Design the floor of a two-port transceiver cage, which also latches the modules. In mm from centre plane (x), mouth (y) and board (z), its upper face is at z 0.5, the ports' middles are at x ±7.125, and connectors fill the space behind y 30; side walls with outer faces at x ±14.375, whose lower edges lie at z 0.5, but at z 1.0 from y 6.7 to 30.05, carry catches at y 10.5 and 23.5, z 2.0, and 1.7 wide pin shoulders at y 11.5 and 21.5 on the left, 16.5 and 26.5 on the right. A 0.25 centre wall passes through with shoulders at y 16.5 and 26.5, a 2.0 tenon at y 2.7 and 2.1 long tab pairs at y 8.5 and 22.6. Each module has a triangular post 2.65 x 2.6, 0.65 deep, from y 2.5; it passes by pressing the latch 0.85 down, clear of a bezel edge at y 4.4, z -0.23, then bears 90 N. Volume: 200,000 yearly.

The latch has to spring, so the whole floor is phosphor bronze, 0.25 mm thick and bent at 0.5 mm radius, from a progressive die.

Each latch is a tongue 6.2 mm wide and 7.0 mm long with a humped lip. Its triangular hole has a straight front edge, 2.7 mm wide between rounded corners, at y 2.4, just ahead of the post. At 90 N the strips beside the hole carry 90 / (3.07 x 0.25) = 117 MPa. The 2.2 mm deep bar in front of it, as a simple beam, sees 45 x (2.33 - 0.66) / 0.2 = about 375 MPa.

With a clamped root, 0.85 mm of travel would give about 920 MPa, above the 550 or so that bronze bears. I count on the floor behind the root bending too, and estimate 380 MPa; samples must prove it. The slits end in 0.25 mm radii to ease the corners.

Flanges from y 7 to 30 rise outside the walls, with windows of 1.7 x 1.1 mm that snap over the catches. Slots pass the shoulders, tenon and tabs.

CAD program (CadQuery, mm):

```python
"""Floor."""

import math

import cadquery as cq

T = 0.25  # thickness
RELIEF = 0.3
PLAY, SLACK = 0.05, 0.1  # beside the face of a sheet, beside a cut edge
PORT_W = 14.0
PITCH = PORT_W + T
SIDE = PITCH + T / 2  # outer face of a side wall
FLOOR = 0.5  # upper face of the floor
TENONS, TENON_L = (2.7, 26.5, 41.0), 2.0  # the centre wall's; only the first passes the floor
FLOOR_FOLDS = (8.5, 22.6)
FOLD_W = 0.8
FOLD_PITCH = 1.3
FOLD_SLOT = 0.5
LARGE_HOLE = 1.05
SMALL_HOLE = 0.95
SHOULDER_W = 1.7
RIGHT_PINS = dict.fromkeys((16.5, 26.5, 36.5, 46.5), LARGE_HOLE)  # the centre wall's too
LEFT_PINS = dict.fromkeys((11.5, 21.5, 31.5), LARGE_HOLE) | dict.fromkeys((39.0, 44.0), SMALL_HOLE)
WALLS = {-1: LEFT_PINS, 1: RIGHT_PINS}
FLOOR_R = 2 * T  # spring bronze bends no tighter
FLOOR_L, FLANGE_START, FLANGE_TOP, STEP_Y, STEP_Z = 30.0, 7.0, 3.0, 7.8, 2.0
CATCHES, CATCH_Z, CATCH_W, CATCH_H = (10.5, 23.5), 1.95, 1.7, 1.1
LATCH_W, LATCH_R, LATCH_ROOT, ROOT_R = 6.2, 0.8, 7.2, 0.25  # the floor behind the root bends with the tongue
LATCH_LINE = [(LATCH_ROOT, FLOOR - T / 2), (6.8, FLOOR - T / 2), (1.9, 0.6), (1.05, 0.8), (0.2, 0.3)]  # root, ramp, a low hump, lip
LATCH_GAP = LATCH_W + 2 * RELIEF
HOLE_Y, HOLE_W, HOLE_L = 2.4, 3.4, 3.2  # takes the SFP latch post, 2.65 x 2.6 x 0.65, from 2.5 behind the mouth


def bent(workplane, line, r, t=T):
    """The section of bent sheet about its middle line."""
    points = [cq.Vector(*p) for p in line]
    ways = [(b - a).normalized() for a, b in zip(points, points[1:])]
    # ends of the straight runs, each with its direction
    ends = [(points[0], ways[0])]
    for p, a, b in zip(points[1:], ways, ways[1:]):
        setback = (r + t / 2) * math.tan(a.getAngle(b) / 2)
        ends += [(p - a * setback, a), (p + b * setback, b)]
    ends.append((points[-1], ways[-1]))

    left = [p + cq.Vector(-w.y, w.x) * (t / 2) for p, w in ends]
    right = [p - cq.Vector(-w.y, w.x) * (t / 2) for p, w in ends]
    outline = left + right[::-1]
    section = workplane.moveTo(outline[0].x, outline[0].y)
    for i, p in enumerate(outline[1:], 1):
        if i % 2 or i == len(left):
            section = section.lineTo(p.x, p.y)
        else:
            section = section.tangentArcPoint((p.x, p.y), relative=False)
    return section.close()


def dogbone(length, width, height):
    """A slot for a tab, with relieved ends."""
    return (
        cq.Workplane("XY")
        .rect(width, length)
        .extrude(height)
        .pushPoints([(0, -length / 2), (0, length / 2)])
        .circle(RELIEF)
        .extrude(height)
    )


def latch_tongue():
    hole = (
        cq.Workplane("XY")
        .polyline([(-HOLE_W / 2, HOLE_Y), (HOLE_W / 2, HOLE_Y), (0, HOLE_Y + HOLE_L)])
        .close()
        .extrude(FLANGE_TOP)
        .edges("|Z")
        .fillet(0.2)
    )
    return bent(cq.Workplane("YZ"), LATCH_LINE, LATCH_R).extrude(LATCH_W / 2, both=True).cut(hole)


x, z, knee = SIDE + T / 2, FLOOR - T / 2, FLOOR + FLOOR_R + PLAY
floor = bent(
    cq.Workplane("XZ", origin=(0, FLANGE_START, 0)),
    [(-x, knee), (-x, z), (x, z), (x, knee)],
    FLOOR_R,
).extrude(FLANGE_START - FLOOR_L)

flange = (
    cq.Workplane("YZ", origin=(SIDE, 0, 0))
    .polyline(
        [
            (FLANGE_START, knee),
            (FLOOR_L, knee),
            (FLOOR_L, FLANGE_TOP),
            (STEP_Y, FLANGE_TOP),
            (STEP_Y, STEP_Z),
            (FLANGE_START, STEP_Z),
        ]
    )
    .close()
    .extrude(T)
    .edges("|X")
    .filter(lambda e: abs(e.Center().y - STEP_Y) < PLAY)
    .fillet(0.35)
)
flange = flange.cut(
    cq.Workplane("YZ", origin=(SIDE, 0, 0))
    .pushPoints([(y, CATCH_Z) for y in CATCHES])
    .rect(CATCH_W, CATCH_H)
    .extrude(T)
)
floor = floor.union(flange).union(flange.mirror("YZ"))

# the nose lies under the walls
nose = cq.Workplane("XY", origin=(0, 0, FLOOR - T))
floor = floor.union(
    nose.box(2 * SIDE, FLANGE_START - RELIEF, T, centered=(True, False, False)).union(
        nose.box(2 * (SIDE - FLOOR_R - RELIEF), FLANGE_START, T, centered=(True, False, False))
    )
)

# slots for pins, tabs and tongues
floor = floor.cut(
    cq.Workplane("XY")
    .pushPoints([(side * SIDE, y) for side, eyes in WALLS.items() for y in eyes if y < FLOOR_L])
    .rect(2 * (FLOOR_R + PLAY), SHOULDER_W + 2 * SLACK)
    .extrude(knee)
)
for y in RIGHT_PINS:
    if y < FLOOR_L:
        floor = floor.cut(dogbone(SHOULDER_W, T + 2 * PLAY, knee).translate((0, y, 0)))
floor = floor.cut(
    cq.Workplane("XY")
    .center(0, TENONS[0])
    .rect(T + 2 * PLAY, TENON_L + 2 * SLACK)
    .extrude(knee)
)
for y in FLOOR_FOLDS:
    floor = floor.cut(dogbone(FOLD_PITCH + FOLD_W, FOLD_SLOT, knee).translate((0, y, 0)))
floor = floor.cut(
    cq.Workplane("XY")
    .pushPoints([(-PITCH / 2, LATCH_ROOT / 2), (PITCH / 2, LATCH_ROOT / 2)])
    .rect(LATCH_GAP, LATCH_ROOT)
    .extrude(knee)
)
floor = floor.cut(
    cq.Workplane("XY")
    .pushPoints(
        [
            (port * PITCH / 2 + edge * (LATCH_W / 2 + ROOT_R), LATCH_ROOT)
            for port in (-1, 1)
            for edge in (-1, 1)
        ]
    )
    .circle(ROOT_R)
    .extrude(knee)
)

tongue = latch_tongue()
for port in (-1, 1):
    floor = floor.union(tongue.translate((port * PITCH / 2, 0, 0)))

result = floor
```
